Some users lift the engraver's lid with both hands rather than by the middle handle. Give them a small ledge for the fingertips, one at each side of the handle.

It sits on the lid's vertical front, which is 1 mm steel sheet. Datum: the middle of the ledge's back, on that face. Two M3 screws come through the sheet from inside, 40 mm to the left and right, and reach 5 mm beyond it. No screw may show in front.

Each ledge carries half of the 20 N that it may take to lift the lid. It should stand out less than the handle, which reaches 31 mm, and be no longer than 110 mm. It is touched at every job, in a smoky workshop. We need 3,000 a year.

Hidden screws need blind threads, and those need depth only at the two screws. So this is a slim bar, 90 mm long and standing out 5 mm, with round lugs that reach 9.5 mm. The outer two lugs lie over the screws. There the M3 thread is 6 mm deep, and the drill's point still stops 1.2 mm short of the front.

Two more lugs share out the length between them. The gaps are about 18 mm wide, enough for a fingertip.

The bar is 6 mm high, which leaves 1.5 mm of metal above and below each thread. With 10 N shared by two screws, strength doesn't decide anything.

The whole outline lies in one plane, so I laser cut it from 6 mm S235 steel, tumble the edges smooth for the fingers, and tap it from the back. Chrome plating stands up to handling and wipes clean.

The part in CadQuery (millimetres):

```python
"""Lip fitting. A bright bar with four lugs."""

import cadquery as cq

FITTING_SPAN = 80
PLATE = 6
PITCH = {2: 0.4, 3: 0.5, 4: 0.7, 5: 0.8}


def tapped(d, depth):
    """A blind tapped hole, with the drill's run-on and point."""
    core, drilled = (d - PITCH[d]) / 2, depth + 3 * PITCH[d]
    return (
        cq.Workplane("XZ")
        .polyline([(0, 0), (d / 2, 0), (d / 2, depth), (core, depth), (core, drilled), (0, drilled + 0.6 * core)])
        .close()
        .revolve(360, (0, 0), (0, 1))
    )


lugs = (
    cq.Workplane("XZ")
    .center(0, 5)
    .rarray(FITTING_SPAN / 3, 1, 4, 1)
    .circle(4.5)
    .extrude(PLATE / 2, both=True)
)

fitting = (
    cq.Workplane("XY")
    .box(FITTING_SPAN + 10, PLATE, 5, centered=(True, True, False))
    .union(lugs)
)

for i in (-1, 1):
    fitting = fitting.cut(tapped(3, 6).translate((i * FITTING_SPAN / 2, 0, 0)))

result = fitting
```
